Rear half of a walking toy's body. Datum in mm: x forward from the seam, y sideways from the middle, z up from the underside; both sides alike.

- Front half: meets at x 0, outline 43 x 29.2. Two 2.2 screws from behind, y 8.6, z 17.6, into 4.4 posts.
- Gearbox: 10 wide, central, back at x -10.6.
- Legs: a 2.4 boss slides upright at x -3, z 21.8 to 25.8, y 12.9 to 14.4. The link, y 14.4 to 17.3, sweeps 6.5 either side of x -3 through the floor.
- Shoulder axles: 5.2, at x 0, z 24.5. From each a lever hangs inside the shell, y 17.9 to 19.7; it swings back to x -4.8 at z 20.5, and to x -9.5 at its foot.
- Head: its 1.3 floor grips a neck 10 wide, from z 32.
- Solar tray: 33.2 wide, pivots at x -19.8, z 25.6, on 2.1 eyes with 0.3 notches every 30 degrees. Its weight asks 0.9 mN·m; it must stay put.
- Two 0.6 leads leave rearward, both on the left only (y positive), at z 24.

Head load: 20 N. 100,000 a year.

Nearly everything here meets either the seam or the rear, so I mould the shell in ABS, drawn along x with no slides. Half bearings for the shoulders, half the neck and the leg slots all open on the seam.

Each leg boss runs in a hook that is open to the front, 2.7 mm deep for the 2.4 mm boss, so legs drop in before the front half closes it. Ribs 10.2 mm apart hold the gearbox sideways. Screw towers of 6.6 mm end in 1 mm nests that locate the front half's posts.

The tray hangs between two arms. In each arm a leaf, 3 mm high and 1.15 mm thick, carries a 2 mm peg that enters the eye by 1.1 mm. Its pip is sprung 0.25 mm into a notch to hold the tilt. A peg facing sideways would be undercut, so the back wall has a window beside each leaf's root, where the core reaches through. The lead hole is flared outside.

CAD program (CadQuery, mm):

```python
"""Back shell."""

import math
import cadquery as cq

WALL = 1.3
DRAFT, RIB_DRAFT = 1.0, 0.6
RIB = 1.0
PLAY = 0.2  # running fits, on the diameter
GAP = 0.1  # seats, on each side
FLOAT = 0.15  # faces that slide past each other, on each side
LEAD = 0.3  # lead-in chamfers
EDGE, CORNER = 0.3, 0.6
HALF_W, TORSO_H = 21.5, 29.2
BACK_D = 12.0
TOP_CHAMFER = 1.1
SIGHT_Z, SIGHT_D = 12.3, 3.0
HINGE_X, HINGE_Z = -19.8, 25.6
BRACKET_Y, BRACKET_R, BRACKET_ROUND = 16.7, 3.3, 1.0
HINGE_D, HINGE_ENGAGED, CHANNEL_DEPTH = 2.0, 1.1, 2.7
LEAF_T, LEAF_H, LEAF_SLIT = 1.15, 3.0, 0.55
NOTCH = 0.3
PRELOAD = 0.25
NECK_HALF_L, NECK_HALF_W, NECK_STEP = 5.0, 5.0, 1.2
SCREW_Y, SCREW_Z = 8.6, 17.6
SCREW_D = 2.2
POST_D = 4.4
WELL_D = 4.5
TOWER_D = 6.6
NEST = 1.0
WIRE_Y = 8.5
WIRE_Z = 24.0
WIRE_HOLE_D = 3.0
SEAT_H, SEAT_CLEAR, SLOT_CLEAR = 2.0, 2.0, 0.5
HEAD_Z = 36.9
HELMET_BASE = -4.9
CRANK_X, CRANK_Z = -3.0, 9.4
CASE_HALF = 5.0
THROW = 2.0
GUIDE_L = 14.4
GUIDE_D = 2.4
GUIDE_RIB = 1.2
WEB_X, WEB_Z = -5.6, 21.0
LINK_IN = 14.4
LINK_OUT = 16.2
LINK_W = 6.4
SHIN_OUT = 17.3
SHOULDER_Z = 24.5
AXLE_D = 5.2
TRAY = 33.2
TRAY_EAR_R = 2.3


def polar(length, angle):
    return length * math.cos(math.radians(angle)), length * math.sin(math.radians(angle))


def lean(length, angle=DRAFT):
    return length * math.tan(math.radians(angle))


GUIDE_Z, GUIDE_HALF = CRANK_Z + GUIDE_L, GUIDE_D / 2 + FLOAT
HOOK_Z, HOOK_TOP = GUIDE_Z - THROW - GUIDE_HALF - PLAY, TORSO_H - WALL - SLOT_CLEAR
INNER_GUIDE, OUTER_GUIDE = (LINK_IN - FLOAT - GUIDE_RIB, LINK_IN - FLOAT), (LINK_OUT + FLOAT, LINK_OUT + FLOAT + GUIDE_RIB)
LEAF_Y, PEG_TIP, PIP_TIP = TRAY / 2 + FLOAT, TRAY / 2 - HINGE_ENGAGED, TRAY / 2 - NOTCH - PRELOAD
LEAF_ROOT_Y, CHANNEL_HALF = LEAF_Y + lean(-HINGE_X - BACK_D, RIB_DRAFT), LEAF_H / 2 + LEAF_SLIT
NECK_GROOVE = (HEAD_Z + HELMET_BASE - GAP, HEAD_Z + HELMET_BASE + WALL + 2 * GAP)
BOTH = (1, -1)
SCREWS = [(side * SCREW_Y, SCREW_Z) for side in BOTH]


def outline(points, plane, radius=0.0):
    sketch = cq.Workplane(plane).polyline(points).close()
    if radius:
        wire = sketch.val()
        sketch = cq.Workplane(plane).add(wire.fillet2D(radius, wire.Vertices())).toPending()
    return sketch


def rect(x0, x1, y0, y1, plane, radius=0.0):
    (x0, x1), (y0, y1) = sorted((x0, x1)), sorted((y0, y1))
    return outline([(x0, y0), (x1, y0), (x1, y1), (x0, y1)], plane, radius)


def discs(places, diameter, plane):
    return cq.Workplane(plane).pushPoints(places).circle(diameter / 2)


def drafted(section, length, taper):
    """Extrude a section with drafted walls that keep its corners sharp; a negative taper widens it."""
    wire = section.val()
    end = wire.offset2D(-lean(abs(length), taper), "intersection")[0]
    solid = cq.Solid.makeLoft([wire, end.translate(section.plane.zDir * length)])
    return cq.Workplane(obj=solid)


def cones(places, diameter, x, length, taper):
    """Drafted round bosses along x, that start at x with the given diameter; a negative taper widens them."""
    r, height = diameter / 2, abs(length)
    way = cq.Vector(math.copysign(1, length), 0, 0)
    solids = [cq.Solid.makeCone(r, r - lean(height, taper), height, cq.Vector(x, y, z), way) for y, z in places]
    return cq.Workplane().newObject(solids)


def across(x):
    """The plane across the body at x: its own x is y, its own y is z."""
    return cq.Plane.named("YZ", (x, 0, 0))


def upright(y):
    """The plane along the body at y: its own x is x, its own y is z."""
    return cq.Plane.named("XZ", (0, y, 0))


def level(z):
    return cq.Plane.named("XY", (0, 0, z))


def peg(diameter, length, lead=LEAD):
    """A round peg along Z with a lead-in at its tip."""
    return cq.Workplane("XY").circle(diameter / 2).extrude(length).faces(">Z").edges().chamfer(lead)


def socket(diameter, depth, lead=LEAD, draft=0.0):
    """The room of a hole along Z with a lead-in at its mouth; with draft it narrows from there."""
    r = diameter / 2
    profile = [(0, 0), (r + lead, 0), (r, lead), (r - lean(depth, draft), depth), (0, depth)]
    return outline(profile, upright(0)).revolve(360, (0, 0), (0, 1))


def rib(y0, y1, low, high, root, length, taper=RIB_DRAFT):
    """An upright rib along x, with a lead-in on both sides of its tip."""
    part = drafted(rect(y0, y1, low, high, across(root)), length, taper)
    return part.faces(">X" if length > 0 else "<X").edges("<Y or >Y").chamfer(LEAD)


def facing(origin, direction):
    return cq.Location(cq.Plane(origin, normal=direction))


def torso_section(inset):
    """The outline at the seam; with an inset, that of the room inside."""
    if inset:
        return rect(inset - HALF_W, HALF_W - inset, inset, TORSO_H - inset, across(0), CORNER)
    half = [(HALF_W, 0), (HALF_W, TORSO_H - TOP_CHAMFER), (HALF_W - TOP_CHAMFER, TORSO_H)]
    return outline(half + [(-y, z) for y, z in reversed(half)], across(0))


def neck(way, inset=0.0):
    """Half of the neck: a collar, the groove for the helmet's floor and a flange."""
    stem, collar = NECK_HALF_W, NECK_HALF_W + NECK_STEP
    (low, high), root = NECK_GROOVE, TORSO_H - WALL / 2
    if inset:
        core = rect(inset - stem, stem - inset, TORSO_H - 2 * WALL, high, across(0))
        return drafted(core, way * (NECK_HALF_L - inset), DRAFT)
    half = [(collar, root), (collar, low), (stem, low), (stem, high), (collar, high), (collar, high + WALL)]
    return drafted(outline(half + [(-y, z) for y, z in reversed(half)], across(0)), way * NECK_HALF_L, RIB_DRAFT)


def seam_openings(way):
    """Half of each opening in the seam: shoulder bearings, sight holes and the slots for the legs."""
    swing = THROW * GUIDE_Z / GUIDE_L + LINK_W / 2 + SLOT_CLEAR
    part = cq.Workplane()
    for side in BOTH:
        wall = upright(side * (HALF_W - WALL / 2))
        part = part.union(discs([(0, SHOULDER_Z)], AXLE_D + PLAY, wall).extrude(WALL, both=True))
        part = part.union(discs([(0, SIGHT_Z)], SIGHT_D, wall).extrude(WALL, both=True))
        slot = rect(side * (LINK_IN - PLAY), side * (SHIN_OUT + PLAY), -1, WALL + 1, across(0))
        part = part.union(drafted(slot, CRANK_X + way * swing, RIB_DRAFT))
    return part


def back_room():
    """The room in the back shell, with the core of the neck."""
    room = drafted(torso_section(WALL), WALL - BACK_D, DRAFT).faces("<X").edges().fillet(EDGE)
    return room.union(neck(-1, WALL))


def screw_wells():
    """The wells that sink the screws from behind, and the hole for the leads."""
    seat = -NEST - WALL
    hole = socket(WIRE_HOLE_D, WALL, 2 * LEAD, 5 * DRAFT).val()
    return (
        cq.Workplane()
        .union(cones(SCREWS, WELL_D, seat, -BACK_D, -RIB_DRAFT))
        .union(discs(SCREWS, SCREW_D + PLAY, across(seat)).extrude(WALL))
        .union(cq.Workplane(obj=hole.moved(facing((-BACK_D, WIRE_Y, WIRE_Z), (1, 0, 0)))))
    )


def bracket_edge(side):
    """The room that rounds a bracket's outer edge, round its end and along its underside."""
    face = HALF_W - lean(-HINGE_X)
    under, run = HINGE_Z - BRACKET_R, -BACK_D - HINGE_X
    low, high = (side * (face - BRACKET_ROUND), under - GAP), (side * (face + PLAY), under + BRACKET_ROUND + GAP)
    edge = (
        cq.Workplane(across(HINGE_X))
        .moveTo(*high)
        .lineTo(side * (face + 1), high[1])
        .lineTo(side * (face + 1), under - 1)
        .lineTo(low[0], under - 1)
        .lineTo(*low)
        .sagittaArc(high, -side * BRACKET_ROUND / 4)
        .close()
    )
    way = cq.Vector(run, side * lean(run), -lean(run))
    along = cq.Solid.extrudeLinear(edge.val(), [], way)
    return edge.revolve(180, (0, HINGE_Z), (1, HINGE_Z)).union(cq.Workplane(obj=along))


def hinge_channel(side):
    """Each bracket is a channel, open to the tray and to the rear; its two flanges guide the tray sideways."""
    section = rect(side * (BRACKET_Y - 1), side * (BRACKET_Y + CHANNEL_DEPTH), HINGE_Z - CHANNEL_HALF, HINGE_Z + CHANNEL_HALF, across(-BACK_D))
    return drafted(section, HINGE_X + BACK_D - BRACKET_R - 1, -RIB_DRAFT)


def hinge_leaf(side):
    """A leaf in the channel carries a round peg for the tray's ear, and behind it a pip that is sprung into the ear's notches."""
    tip, half = HINGE_X - TRAY_EAR_R + GAP, LEAF_H / 2
    fall, pip = lean(-BACK_D - tip, RIB_DRAFT), LEAF_Y + GAP - PIP_TIP
    plan = [(-BACK_D, LEAF_ROOT_Y), (HINGE_X, LEAF_Y), (tip, LEAF_Y + lean(HINGE_X - tip)), (tip, LEAF_ROOT_Y + LEAF_T - 2 * fall), (-BACK_D, LEAF_ROOT_Y + LEAF_T)]
    flanks = [(-BACK_D, -half), (-BACK_D, half), (tip, half - fall), (tip, fall - half)]
    vee = [(LEAF_Y + GAP, -pip), (LEAF_Y + GAP, pip), (PIP_TIP + GAP, GAP), (PIP_TIP + GAP, -GAP)]
    pivot = peg(HINGE_D, LEAF_Y + GAP - PEG_TIP, PLAY).val()
    return (
        outline([(x, side * y) for x, y in plan], level(HINGE_Z))
        .extrude(half, both=True)
        .intersect(outline([(x, HINGE_Z + z) for x, z in flanks], upright(0)).extrude(HALF_W, both=True))
        .union(cq.Workplane(obj=pivot.moved(facing((HINGE_X, side * (LEAF_Y + GAP), HINGE_Z), (0, -side, 0)))))
        .union(outline([(side * y, HINGE_Z + z) for y, z in vee], across(HINGE_X)).extrude(tip - HINGE_X))
    )


def leaf_windows():
    """Beside each leaf's root the back wall is open, for the core that forms the leaf's face and the front of its peg."""
    part = cq.Workplane()
    for side in BOTH:
        window = rect(side * (PEG_TIP - 2 * GAP), side * LEAF_ROOT_Y, HINGE_Z - LEAF_H / 2, HINGE_Z + LEAF_H / 2, across(-BACK_D))
        part = part.union(drafted(window, 2 * WALL, -RIB_DRAFT))
    return part


def case_seats(floor, way):
    """Ribs on a shell's floor that locate the gearbox sideways."""
    part = cq.Workplane()
    for side in BOTH:
        for low, high in ((WALL / 2, SCREW_Z - TOWER_D / 2 - SEAT_CLEAR), (SCREW_Z + TOWER_D / 2 + SEAT_CLEAR, TORSO_H - WALL / 2)):
            part = part.union(rib(side * (CASE_HALF + GAP), side * (CASE_HALF + GAP + RIB + GAP), low, high, floor, way * SEAT_H, DRAFT))
    return part


def leg_guide(inner, outer, start, end, high=TORSO_H - WALL / 2):
    """A pair of ribs along x, left and right; the inner ones hang from the roof."""
    part = cq.Workplane()
    for side in BOTH:
        part = part.union(rib(side * inner, side * outer, HOOK_Z - WALL, high, start, end - start))
    return part


floor, reach = WALL - BACK_D, HINGE_X - BRACKET_R
under = HINGE_Z - BRACKET_R

# The torso's corners are rounded at the seam
half = [(HALF_W, 0), (HALF_W, TORSO_H - TOP_CHAMFER), (HALF_W - TOP_CHAMFER, TORSO_H)]
section = outline(half + [(-y, z) for y, z in reversed(half)], across(0), CORNER)
part = drafted(section, reach - 1, DRAFT)

# Side profile: the torso, and the round-ended brackets that carry the tray
dx, dz = polar(BRACKET_R, 270 - DRAFT)
tangent = (HINGE_X + dx, HINGE_Z + dz)
crown = (HINGE_X, HINGE_Z + BRACKET_R)
profile = (
    cq.Workplane("XZ")
    .moveTo(*crown)
    .lineTo(HINGE_X + 1, TORSO_H + 1)
    .lineTo(1, TORSO_H + 1)
    .lineTo(1, -1)
    .lineTo(-BACK_D, -1)
    .lineTo(-BACK_D, under - lean(-HINGE_X - BACK_D))
    .lineTo(*tangent)
    .threePointArc((reach, HINGE_Z), crown)
    .close()
)
part = part.intersect(profile.extrude(HALF_W + 1, both=True))
between = rect(-BRACKET_Y, BRACKET_Y, under - 2, TORSO_H + 2, across(-BACK_D))
part = part.cut(drafted(between, reach, -RIB_DRAFT))
for side in BOTH:
    part = part.cut(bracket_edge(side))
part = part.union(neck(-1)).cut(back_room())

# Screw towers, each with a nest for the front shell's post
part = part.union(cones(SCREWS, TOWER_D, 0, floor, -RIB_DRAFT))
for y, z in SCREWS:
    nest = socket(POST_D + PLAY, NEST).val().moved(facing((0, y, z), (-1, 0, 0)))
    part = part.cut(cq.Workplane(obj=nest))
part = part.cut(screw_wells())
part = part.union(case_seats(floor, 1))

# Hooks: each leg's boss slides on the inner rib's edge, and its link runs between the ribs
part = part.union(leg_guide(*INNER_GUIDE, floor, CRANK_X + GUIDE_HALF))
back, mouth = CRANK_X - GUIDE_HALF, CRANK_X + GUIDE_HALF
throat = [(back, HOOK_Z), (mouth - 2 * LEAD, HOOK_Z), (mouth + LEAD, HOOK_Z - 2 * LEAD), (mouth + LEAD, HOOK_TOP + LEAD), (mouth - LEAD, HOOK_TOP), (back, HOOK_TOP)]
for side in BOTH:
    part = part.cut(outline(throat, upright(side * sum(INNER_GUIDE) / 2)).extrude(GUIDE_RIB / 2 + GAP, both=True))
part = part.union(leg_guide(*OUTER_GUIDE, floor, 0, HINGE_Z - LEAF_H / 2 - RIB))

# A web behind each lever braces the outer rib against the side wall
for side in BOTH:
    web = rect(side * (OUTER_GUIDE[1] - EDGE), side * (HALF_W - WALL / 2), WEB_Z - RIB / 2, WEB_Z + RIB / 2, across(floor))
    part = part.union(drafted(web, WEB_X - floor, RIB_DRAFT))
part = part.cut(seam_openings(-1))
for side in BOTH:
    part = part.cut(hinge_channel(side)).union(hinge_leaf(side))
part = part.cut(leaf_windows())

result = part
```
